The thrust rod of a linear actuator, 900 a year. Datum: the piston's shoulder, forward positive, at stroke 0.

- Piston nose: pilot 32.05, 3 long; M32 x 1.5 from 6 to 18 mm.
- Front adapter: outer face at 244, flush with the rod's end. Its head is 34.95 x 3, its neck 29.8 to 12 mm deep, then M32 x 1.5 to 26.
- A screw's tip, with a 29.6 mm guide, runs inside from 178 mm back to 28 as the rod travels 150 mm.
- Bush: 40 mm, dry-running, from 168 to 180 mm; a wiper follows, and the cap ends at 189.5.
- Loads: 7.2 kN push; 200 N sideways at 322 mm.
- The fitter must hold the rod against 60 N m while tightening an eye, and the adapter must not work loose.
- Dusty room.

A dry bush and a wiper need a hard, smooth surface, so the rod is C45 tube, ground and hard chromed 15 µm thick. It is ground to 39.94 to leave room for the chrome. The 30 mm bore passes the screw's guide.

Each end has a plain 32.1 mouth, then an M32 x 1.5 thread and a relief. The rear mouth centres the piston's nose. At the front a 35 mm recess, 3 deep, centres the adapter's head, which lies flush and passes its thrust to the recess's floor.

At full stroke the bush stands close to the rear relief, where the bore is 32.4. The peak push gives 7,200 / 428 mm² = 17 MPa there. The side load adds 200 N × 298 mm / 3,550 mm³ = 17, so 34 MPa in all.

Two flats, 38 across and 12 long, take a spanner and stay outside the wiper. An M4 hole in one of them, 7 mm from the end, takes a set screw onto the adapter's neck.

CAD program (CadQuery, mm):

```python
"""Rod."""

import cadquery as cq

RELIEF = 3  # width of the relief behind each M32 thread
LEAD_IN, EDGE_BREAK = 0.5, 0.3
ROD_D, ROD_L, ROD_CHAMFER = 40, 244, 1.5
ROD_PLAY, ROD_BORE = 0.06, 30  # as ground: its chrome brings it to f7
ROD_FLATS, FLAT_L, FLAT_W, FLAT_CORNER, SET_SCREW_D, SET_SCREW_FROM_END = 38, 12, 13, 4, 4, 7
ROD_THREAD = 32
ROD_MOUTH_D = 32.1
PISTON_SOCKET, ADAPTER_SOCKET = (5, 19), (11, 27)  # depths of the plain mouth and of the thread
ADAPTER_HEAD_D = 35
ADAPTER_HEAD_L = 3


def turned(*corners):
    """A round piece, from the corners of its half section given as (diameter, z)."""
    return cq.Workplane("XZ").polyline([(d / 2, z) for d, z in corners]).close().revolve(360, (0, 0, 0), (0, 1, 0))


def rod_socket(mouth, tapped):
    """The corners of a threaded end of the rod, as (diameter, depth)."""
    return [(0, 0), (ROD_MOUTH_D, 0), (ROD_MOUTH_D, mouth), (ROD_THREAD, mouth), (ROD_THREAD, tapped), (ROD_THREAD + 0.4, tapped), (ROD_THREAD + 0.4, tapped + RELIEF), (0, tapped + RELIEF)]


outside = ROD_D - ROD_PLAY
rod = (
    cq.Workplane("XY")
    .circle(outside / 2)
    .circle(ROD_BORE / 2)
    .extrude(ROD_L)
    .cut(turned(*rod_socket(*PISTON_SOCKET)))
    .cut(turned(*[(d, ROD_L - depth) for d, depth in rod_socket(*ADAPTER_SOCKET)]))
)
rod = rod.cut(cq.Workplane("XY", origin=(0, 0, ROD_L)).circle(ADAPTER_HEAD_D / 2).extrude(-ADAPTER_HEAD_L))
rod = rod.faces(">Z").edges(cq.selectors.RadiusNthSelector(-1)).chamfer(ROD_CHAMFER)
rod = rod.faces("<Z").edges().chamfer(LEAD_IN)
rod = rod.faces(">Z").edges(cq.selectors.RadiusNthSelector(0)).chamfer(EDGE_BREAK)

flat = cq.Workplane("XY").box(FLAT_W, ROD_D - ROD_FLATS, 2 * FLAT_L).edges("|Y").fillet(FLAT_CORNER)
for side in (-1, 1):
    rod = rod.cut(flat.translate((0, side * ROD_D / 2, ROD_L)))

set_screw = cq.Workplane("XZ", origin=(0, 0, ROD_L - SET_SCREW_FROM_END)).circle(SET_SCREW_D / 2).extrude(-ROD_D)  # M4
result = rod.cut(set_screw)
```
